Please design the low-voltage coil for one leg of a transformer: 231 V and 361 A at 6.415 V a turn, with no more than 550 W lost at 75 °C. Measure from the leg's axis.

It's wound on a paper tube of 82 mm radius, flattened in front at 76 from the axis, where the inner lead bar lies on it. Outside it, an insulating cylinder starts at radius 112 and needs 5 mm of flowing oil inside it. End blocks press the coil to a height of 420. Two lead bars, 40 wide and 6 thick, run its full height in front: the inner bar's middle is 79 from the axis, the outer one's 106. Allow 6 mm on each side of the inner bar for weld beads. Oil around it reaches 100 °C. 3,600 a year.

231/6.415 gives 36 turns. I wind them from aluminium foil, 410 x 0.5, with epoxy-dotted paper that bonds the coil when cured. The foil's 205 mm² carry 1.76 A/mm². A mean turn is 0.59 m, so the loss is about 470 W.

Two halves of 18 turns fill the space from 82 to 107. A 4.1 mm oil duct parts them, from 92.5 to 96.6. The inner face lies on paper and cools little. The duct adds about 0.45 m² of face, less what its strips cover, to the outside's 0.28. In front the duct is closed over 56 mm, where the foil crosses from one half to the other.

The paper stands 5 mm past the foil at each end and makes up the 420. For the inner bar there is a flat pocket, 52 wide, in the bore. The outside is flattened at 103, where the outer bar lies.

The model, in CadQuery:

```python
"""LV coil. Foil and dotted paper, with room for the lead bars and their weld beads. The turns really ease over the inner bar"""

import cadquery as cq

COIL_H = 420
LV_RS = (82, 107)
LV_DUCT_RS = (92.5, 96.6)
CROSSOVER_W = 56
COOLING_STRIP_T = 4
BAR_W = 40
BAR_T = 6
BAR_BEAD = 6
START_Y = -79
FINISH_Y = -106
UP = (True, True, False)


def ducted(radii, duct_radii, crossover_angle):
    """A winding at its full height: two halves with an oil duct between them, but for where the conductor crosses over."""
    crossover = (
        cq.Workplane("XY")
        .center(duct_radii[0], 0)
        .rect(3 * COOLING_STRIP_T, CROSSOVER_W)
        .extrude(COIL_H)
        .rotate((0, 0, 0), (0, 0, 1), crossover_angle)
    )
    duct = cq.Workplane("XY").circle(duct_radii[1]).circle(duct_radii[0]).extrude(COIL_H).cut(crossover)
    return cq.Workplane("XY").circle(radii[1]).circle(radii[0]).extrude(COIL_H).cut(duct)


finish_flat = (
    cq.Workplane("XY", origin=(0, FINISH_Y + BAR_T / 2 - LV_RS[1] / 2, 0))
    .box(2 * LV_RS[1], LV_RS[1], COIL_H, centered=UP)
)
start_pocket = (
    cq.Workplane("XY", origin=(0, START_Y + BAR_T / 2, 0))
    .box(BAR_W + 2 * BAR_BEAD, 2 * BAR_T, COIL_H, centered=UP)
)

result = ducted(LV_RS, LV_DUCT_RS, -90).cut(finish_flat).cut(start_pocket)
```
